We need a guide that leads a PCR plate into a centrifuge rotor's pocket. There are two per machine, so 6,000 a year.

- Datum: the rotor's top face is z = 0, and y runs outward from the rotor's axis.
- The pocket's mouth is 138 x 27 mm, corner radius 5.2, centred at y = 54.5. The collar continues it upward.
- The plate is 127.76 mm long and goes in from above with gloved hands. Seated, it stands up to z = 19.5, and at least 10 mm must stay free for the fingers.
- The rotor is glass-filled nylon (PA6-GF30). It has holes for 2.9 mm tapping screws, heads 5.5 mm, at x = ±31, y = 33.5.
- Along the outer edge it has an open groove, 2.4 mm wide and 5 mm deep, centred at y = 71.5 from x = -62 to 62. This should be covered.
- The rotor's top ends at y = 75. Nothing may reach beyond radius 105.
- It turns at 2,500 rpm, about 500 x g at the groove, and is wiped with 70% ethanol.

The plate must find its pocket easily and still leave room to grip. A height of 7 mm leaves 19.5 - 7 = 12.5 mm of plate free. Over the top 1.2 mm the mouth flares by 0.6 mm a side as a lead-in.

I mould it in PA6-GF30, like the rotor, at 6,000 a year. A 2 mm flange lies on the rotor and carries a wall about 2 mm thick. Four gussets, 1.4 mm thick, brace each long side of that wall where plates knock against it. The ends run out in rounded tips to x = ±80.

Screws fit only on the inner side, where two ears hold them. Outside the wall the flange is 4.9 mm wide, too narrow for a 5.5 mm head. There, four 2 mm pegs drop 2.8 mm into the groove, with 0.2 mm of play each side, and keep the edge from creeping outward at speed. The flange covers the groove along its whole length.

The part in CadQuery (millimetres):

```python
"""Collar."""

import cadquery as cq

ROTOR_L = 160
ROTOR_W = 150
POCKET_R = (1, 5.2)
MOUTH = (69, 41, 68)
COLLAR_H, COLLAR_T, EAR_X, EAR_Y, PEG_Y = 7, 2, 31, 33.5, 71.5
PEGS = (-50, -10, 10, 50)

half, inner, outer = MOUTH
middle, wide = (inner + outer) / 2, outer - inner
ears = [(x, EAR_Y) for x in (-EAR_X, EAR_X)]

# flange
collar = (
    cq.Workplane("XY")
    .center(0, ROTOR_W / 2 - (wide + 14) / 2)
    .rect(2 * half + 2, wide + 14)
    .extrude(COLLAR_T)
    .edges("|Z")
    .fillet(4)
)
collar = collar.union(cq.Workplane("XY").pushPoints(ears).circle(5.5).extrude(COLLAR_T))
collar = collar.cut(cq.Workplane("XY").pushPoints(ears).circle(1.6).extrude(COLLAR_T))

wall = (
    cq.Workplane("XY", origin=(0, middle, 0))
    .rect(2 * half + 2 * COLLAR_T, wide + 2 * COLLAR_T + 0.2)
    .workplane(offset=COLLAR_H)
    .rect(2 * half + 2 * COLLAR_T + 0.4, wide + 2 * COLLAR_T)
    .loft(ruled=True)
)
collar = collar.union(wall)

# rounded tips
a, b = half + COLLAR_T + 0.2, wide / 2 + COLLAR_T
tip = (
    cq.Workplane("XY", origin=(0, middle, COLLAR_H))
    .moveTo(a, -b)
    .threePointArc((ROTOR_L / 2, 0), (a, b))
    .lineTo(half, b)
    .lineTo(half, -b)
    .close()
    .extrude(-COLLAR_T)
)
collar = collar.union(tip).union(tip.mirror("YZ"))

for x in (-45, -15, 15, 45):  # gussets
    gusset = (
        cq.Workplane("YZ", origin=(x, 0, 0))
        .polyline([
            (inner - 6.5, COLLAR_T),
            (outer + 6.5, COLLAR_T),
            (outer + 1.5, COLLAR_H),
            (inner - 1.5, COLLAR_H),
        ])
        .close()
        .extrude(0.7, both=True)
    )
    collar = collar.union(gusset)

# mouth with lead-in
sections = [
    cq.Sketch()
    .rect(2 * half + lead, wide + lead)
    .vertices()
    .fillet(corner)
    .reset()
    .moved(cq.Location(cq.Vector(0, middle, z)))
    for z, lead, corner in ((0, 0, POCKET_R[1]), (COLLAR_H - 1.2, 0.2, 1), (COLLAR_H, 1.4, 1))
]
collar = collar.cut(cq.Workplane("XY").placeSketch(*sections).loft(ruled=True))

pegs = cq.Workplane("XY").pushPoints([(x, PEG_Y) for x in PEGS]).circle(1).extrude(-2.8)
result = collar.union(pegs)
```
